- This gear turns the hollow input of a robot's base reducer. Cables rise through its middle in a fixed tube, 90 mm outside.
- Datum: the top face of the reducer's input flange, heights upward.
- Input flange: 170 mm across, bore 96, six M8 threads 16 deep on a 144 circle.
- Pinion: 28 teeth, module 2.5, 20°, axis 165 mm away, teeth from -6 to +23 mm.
- Upper bearing: 110 x 140 x 16, from +35 to +51 mm. It slides in its housing, so the reducer locates the gear.
- The housing's underside lies at +35 mm over the screws.
- Peak torque 334 N m, top speed 750 rpm, both directions, in grease.
- Required: 400 a year.

A centre distance of 165 mm with a 28-tooth pinion gives 104 teeth and a 260 mm pitch circle. The peak force on the teeth is 334 / 0.13 = 2.6 kN. On a 25 mm face that bends them with about 90 MPa, which is light for case-hardened 16MnCr5. The pinion's teeth are 29 mm wide, so they cover the face with 2 mm to spare at each end.

Wheel and hub are one turned piece, hobbed, hardened, and ground on journal, recess and flanks. A 4 mm recess fits over the input flange and centres the wheel. Six M8 screws pass through the web; at 72 mm radius each has to hold 0.8 kN by friction.

The 96 mm bore clears the cable tube by 3 mm all round and leaves a 7 mm wall under the bearing. A 120 mm shoulder sets the bearing's height.

CAD program (build123d, mm):

```python
"""Centre wheel. z = 0 is its lower face, 4 mm below the top face of the reducer's input flange."""

import math
from types import SimpleNamespace as Sizes
from build123d import *

Z = Vector(0, 0, 1)
LEAD = 0.5  # lead-in chamfer of seats, spigots and shaft ends, and the break of cut edges that a hand meets
SNUG = 0.01
CLEAR = {4: 4.5, 5: 5.5, 6: 6.6, 8: 9, 10: 11, 12: 13.5, 16: 17.5, 20: 22}


def lift(z):
    return Pos(0, 0, z)


def spaced(count, first=0.0):
    return [first + 360 * k / count for k in range(count)]


def ring(place, circle, angles):
    return [place * Rot(0, 0, a) * Pos(circle / 2, 0, 0) for a in angles]


def each(places):
    return [places] if isinstance(places, Location) else places


def boss(places, d, high, mode=Mode.ADD):
    add([p * Solid.make_cylinder(d / 2, high) for p in each(places)], mode=mode)


def drill(places, d, deep):
    boss([p * lift(-deep) for p in each(places)], d, deep, Mode.SUBTRACT)


def profile(steps, z=0.0):
    """The (radius, height) corners of (diameter, length) steps."""
    points = []
    for d, long in steps:
        points += [(d / 2, z), (d / 2, z + long)]
        z += long
    return points


def relieved(steps):
    """A profile whose thread reliefs slope at 45 degrees on the thread's side."""
    points = profile(steps)
    for k, ((before, _), (d, _), (after, _)) in enumerate(zip(steps, steps[1:], steps[2:]), 1):
        if d < min(before, after):
            corner, slope = (2 * k, (before - d) / 2) if before < after else (2 * k + 1, (d - after) / 2)
            points[corner] = (d / 2, points[corner][1] + slope)
    return points


def section(outside, inside=None):
    """The half section of a turned piece, anticlockwise, with every square outside corner broken."""
    corners = [Vector(*p) for p in relieved(outside) + profile(inside or [(0, length(outside))])[::-1]]
    points = []
    for k, point in enumerate(corners):
        before, after = point - corners[k - 1], corners[(k + 1) % len(corners)] - point
        broken = point.X > 0 and before.cross(after).Z > 0 and abs(before.dot(after)) < 1e-6 and min(before.length, after.length) > 2 * LEAD
        points += [point - before.normalized() * LEAD, point + after.normalized() * LEAD] if broken else [point]
    return [(p.X, p.Y) for p in points]


def length(steps):
    return sum(long for _, long in steps)


def turning(outside, inside=None):
    """Revolves a turned piece about z, from z = 0 upward."""
    revolve(Face(Wire.make_polygon([(r, 0, z) for r, z in section(outside, inside)])), Axis.Z)


J1_INPUT = Sizes(top=135, flange=170, bore=96, circle=144)
MODULE, PRESSURE_ANGLE = 2.5, 20
BACKLASH = 0.08
TEETH = Sizes(centre=104, j1=28, wheel=66, top=20, side=40, axis=52, idler=36, cross=20)


def tip(teeth):
    return MODULE * (teeth + 2)


def half_tooth(r, teeth, module, backlash=BACKLASH):
    """Half the angle that an involute tooth spans at radius r."""
    pitch, alpha = module * teeth / 2, math.radians(PRESSURE_ANGLE)
    here = math.acos(min(1, pitch * math.cos(alpha) / r))
    return (math.pi * module / 2 - backlash) / (2 * pitch) + math.tan(alpha) - alpha - math.tan(here) + here


def cut_teeth(teeth, z0, z1):
    """Involute teeth, with one on the x axis."""
    pitch = MODULE * teeth / 2
    root, top = pitch - 1.25 * MODULE, pitch + MODULE + 0.2
    base = max(root, pitch * math.cos(math.radians(PRESSURE_ANGLE)))

    def point(k, r, way):
        return Vector(r, 0, z0).rotate(Axis.Z, 360 * k / teeth + way * math.degrees(half_tooth(r, teeth, MODULE)))

    edges = []
    for k in range(teeth):
        for way in (-1, 1):
            edges.append(Edge.make_three_point_arc(*(point(k, r, way) for r in (base, pitch, top))))
            edges += [Edge.make_line(point(k, root, way), point(k, base, way))] if base > root else []
        edges += [Edge.make_line(point(k, top, -1), point(k, top, 1)), Edge.make_line(point(k, root, 1), point(k + 1, root, -1))]
    gaps = Face(Wire.make_circle(top + 2, Plane.XY.offset(z0)), [Wire(edges)])
    extrude(gaps, z1 - z0, dir=Z, mode=Mode.SUBTRACT)


CENTRE_WHEEL = [(tip(TEETH.centre), 25), (120, 14), (110 + SNUG, 16)], [(J1_INPUT.flange, 4), (J1_INPUT.bore, 51)]
WHEEL_SCREWS = ring(lift(25), J1_INPUT.circle, spaced(6))

with BuildPart() as part:
    turning(*CENTRE_WHEEL)
    cut_teeth(TEETH.centre, 0, 25)
    drill(WHEEL_SCREWS, CLEAR[8], 25)

result = part.part
```
